A robot's encoder battery and its small circuit board sit on a flat, milled iron face at the back of the base. They need a cover that keeps out metal dust and splashes and comes off from above for a battery change.

Datum: a point on that face, u along it, v toward the robot's swivel axis. The battery stands at u −36, 31 × 17 mm and 52 high, on a foot 54 long in u. The board, 48 × 24 mm, lies at u +39 on 6 mm spacers. An 18 mm cable hole is at u +2. The iron is 13 mm thick and can be tapped.

The face ends at v −18, and a fixed lug stands on it from v 21.5 on. The turret's rim, with the stop tooth screwed under it, sweeps a 186 mm radius round an axis at u −16, v 207. Other turning parts pass 71 mm above the face; screw heads count too. Quantity: 1,000 a year.

The cover is a deep, narrow box that must seal along one flat rim. Sand-cast A356 gives it without seams, and 1,000 a year would hardly repay a steel die. The walls are 4 mm with 1° of draft, and only the rim and the two screw seats are faced; the rim beds on liquid gasket.

Outside it measures 156 × 36 × 62 mm. The front stays 3 mm clear of the turning rim's stop tooth and 3.5 mm clear of the lug. Inside, 58 mm of height leaves 6 mm over the battery.

Two M5 screws at u ±70 go down through posts at the ends, just outside board and battery foot, so both screws come out from above. Their heads sit in 1.5 mm seats and end 65.5 mm above the face, 5.5 mm below the turning parts. The posts join the end walls, which stiffens them and feeds metal to them in the mould. Straight 12 mm posts would have no draft over their 58 mm and would tear the sand, so their sides inside the cover have 1° too, from 12 mm across at the rim to 14 mm at the roof.

CAD program (CadQuery, mm):

```python
"""Battery hood. The origin is on the robot's swivel axis; the brief's datum lies at (-207, 16, 108), with u along y and v along x."""

import math
import cadquery as cq

STOCK = 3  # left on cast faces that are machined
BOX_H = 108
HOOD_MID, HOOD, HOOD_H, HOOD_WALL = (-207, 16), (36, 156), 62, 4
HOOD_TAPS = [(HOOD_MID[0], HOOD_MID[1] + j * (HOOD[1] - 16) / 2) for j in (1, -1)]


def slab(length, width, r, height, edge):
    """A drafted block on the cast rim, with rounded corners and a rounded top edge."""
    shape = cq.Sketch().rect(length, width).vertices().fillet(r)
    return (
        cq.Workplane("XY", origin=(*HOOD_MID, BOX_H - STOCK))
        .placeSketch(shape)
        .extrude(height, taper=1)
        .faces(">Z")
        .edges()
        .fillet(edge)
    )


def battery_hood_casting():
    skin = slab(*HOOD, 8, HOOD_H + STOCK, 3)
    room = slab(HOOD[0] - 2 * HOOD_WALL, HOOD[1] - 2 * HOOD_WALL, 5, HOOD_H - HOOD_WALL + STOCK, 2)

    # the posts are left standing in the room, so that their draft doesn't break out of the end walls
    post_h = HOOD_H - 3 + STOCK
    post = cq.Solid.makeCone(7 - post_h * math.tan(math.radians(1)), 7, post_h)
    posts = (
        cq.Workplane("XY", origin=(0, 0, BOX_H - STOCK))
        .pushPoints(HOOD_TAPS)
        .eachpoint(lambda loc: post.moved(loc), useLocalCoordinates=True)
    )
    return skin.cut(room.cut(posts))


rim = cq.Workplane("XY", origin=(*HOOD_MID, BOX_H - STOCK - 2)).box(
    HOOD[0] + 4, HOOD[1] + 4, STOCK + 2, centered=(True, True, False)
)

# screw seats and screw holes
result = (
    battery_hood_casting()
    .cut(rim)
    .copyWorkplane(cq.Workplane("XY", origin=(0, 0, BOX_H + HOOD_H)))
    .pushPoints(HOOD_TAPS)
    .cboreHole(6, 10, 1.5)
)
```
